Between a robot's shoulder motor and its reducer sits this adapter, which centres both on one axis and fits them into the link arm. Take the reducer's face as zero: the reducer is 138 mm across with a 90 × 3 mm spigot, and its twelve M6 screws on 125 mm and a 6 mm dowel on the same circle pass on into the arm, whose seat lies at 8 mm and has a 112 mm bore; the motor's face lies at 16 mm, with a 70 × 2.5 mm spigot, four M5 on a 90 mm circle and a 20 mm shaft collar, and the motor has its own shaft seal. The joint peaks at 330 Nm, the reducer's grease must not leak out, and 1,500 are needed a year.

Everything that matters here is round and must share one axis, so the adapter is turned from 6061 bar and then drilled on the mill.

An 8 mm rim, 138 mm across, is clamped between reducer and arm by the twelve screws, so the joint's torque passes through friction on its two faces. Behind the rim a 112 mm spigot, 8 mm long, centres the drive in the arm. The dowel passes through a radial slot with 0.5 mm of room each way: in the adapter the spigot centres, and the dowel only fixes the angle. The arm's hole for the dowel is round, though, with 0.03 mm of play, so there the two can still fight. Before the arm is made, that hole must become a radial slot too, 6.03 mm wide and with the same room each way.

Grease has three ways out. A step for a 1.5 mm O-ring surrounds each of the two spigot bores. The M5 threads are blind and end about 1 mm short of the grease side. A 30 mm hole lets the motor shaft through with 5 mm of room round its collar; the motor's own shaft seal stops the grease there.

The part in CadQuery (millimetres):

```python
"""Shoulder adapter."""

import math
import cadquery as cq

THREAD = {3: 0.5, 4: 0.7, 5: 0.8, 6: 1, 8: 1.25, 10: 1.5, 12: 1.5}
CLEAR = {3: 3.4, 4: 4.5, 5: 5.5, 6: 6.6, 8: 9, 10: 11}
LEAD = 0.5  # lead-in chamfer of every seat and spigot
PLAY = 0.04  # comes off the spigot of a pilot
SLIP = 0.03  # play of a dowel in the piece that comes off
SLOT_ROOM = 0.5  # each way along the slot for a dowel beside a pilot


def ring_step(d, cord, z, way):
    """Profile of a pilot bore's mouth with the step for an O-ring: squeezed 20%, filled 75%."""
    return [
        (d / 2 + 1.3 * cord, z),
        (d / 2 + 1.3 * cord, z - way * 0.8 * cord),
        (d / 2 + 0.3, z - way * 0.8 * cord),
        (d / 2, z - way * (0.8 * cord + 0.3)),
    ]


# Motor 750
MOTOR_PILOT, MOTOR_PCD, MOTOR_SCREW = 70, 90, 5
MOTOR_SPIGOT = 2.5

# Reducer 2
REDUCER_D, REDUCER_SPIGOT, REDUCER_SPIGOT_HIGH = 138, 90, 3
REDUCER_PCD, REDUCER_SCREW, REDUCER_SCREWS, REDUCER_START = 125, 6, 12, 15

ADAPTER_2, ADAPTER_2_RIM, ADAPTER_2_PILOT = 16, 8, 112
HOLE = 30
RING = 1.5

# Reducer's face at z = 0, motor's at -ADAPTER_2.
spigot = (ADAPTER_2_PILOT - PLAY) / 2
low = MOTOR_SPIGOT + 0.3 - ADAPTER_2
high = -REDUCER_SPIGOT_HIGH - 0.3
profile = [
    (REDUCER_D / 2, 0),
    (REDUCER_D / 2, -ADAPTER_2_RIM),
    (spigot, -ADAPTER_2_RIM),
    (spigot, LEAD - ADAPTER_2),
    (spigot - LEAD, -ADAPTER_2),
    *ring_step(MOTOR_PILOT, RING, -ADAPTER_2, -1),
    (MOTOR_PILOT / 2, low),
    (HOLE / 2, low),
    (HOLE / 2, high),
    (REDUCER_SPIGOT / 2, high),
    *ring_step(REDUCER_SPIGOT, RING, 0, 1)[::-1],
]
body = cq.Workplane("XZ").polyline(profile).close().revolve(360, (0, 0), (0, 1))

# reducer screws
reducer_screws = (
    cq.Workplane("XY", origin=(0, 0, -ADAPTER_2_RIM))
    .polarArray(REDUCER_PCD / 2, REDUCER_START, 360, REDUCER_SCREWS)
    .circle(CLEAR[REDUCER_SCREW] / 2)
    .extrude(ADAPTER_2_RIM)
)

# reducer pin slot, between two of the flange's screws
# It points at the axis: the pilot centres the reducer, and the dowel only clocks it.
slot_width = REDUCER_SCREW + SLIP
pin_slot = (
    cq.Workplane("XY", origin=(REDUCER_PCD / 2, 0, -ADAPTER_2_RIM))
    .rect(slot_width + 2 * SLOT_ROOM, slot_width)
    .extrude(ADAPTER_2_RIM + 0.5)
    .edges("|Z")
    .fillet(REDUCER_SCREW / 2 - 0.2)
    .rotate((0, 0, 0), (0, 0, 1), REDUCER_START + 180 / REDUCER_SCREWS)
)

# motor screws
tap_depth = 8.3
drill_r = (MOTOR_SCREW - THREAD[MOTOR_SCREW]) / 2
drill_depth = tap_depth + 3 * THREAD[MOTOR_SCREW]
tapped_hole = (
    cq.Workplane("XZ")
    .polyline([
        (0, 0),
        (MOTOR_SCREW / 2, 0),
        (MOTOR_SCREW / 2, tap_depth),
        (drill_r, tap_depth),
        (drill_r, drill_depth),
        (0, drill_depth + drill_r * math.tan(math.radians(20))),
    ])
    .close()
    .revolve(360, (0, 0), (0, 1))
    .val()
)
motor_screws = (
    cq.Workplane("XY", origin=(0, 0, -ADAPTER_2))
    .polarArray(MOTOR_PCD / 2, 45, 360, 4)
    .eachpoint(lambda loc: tapped_hole.moved(loc), useLocalCoordinates=True)
)

result = body.cut(reducer_screws).cut(pin_slot).cut(motor_screws)
```
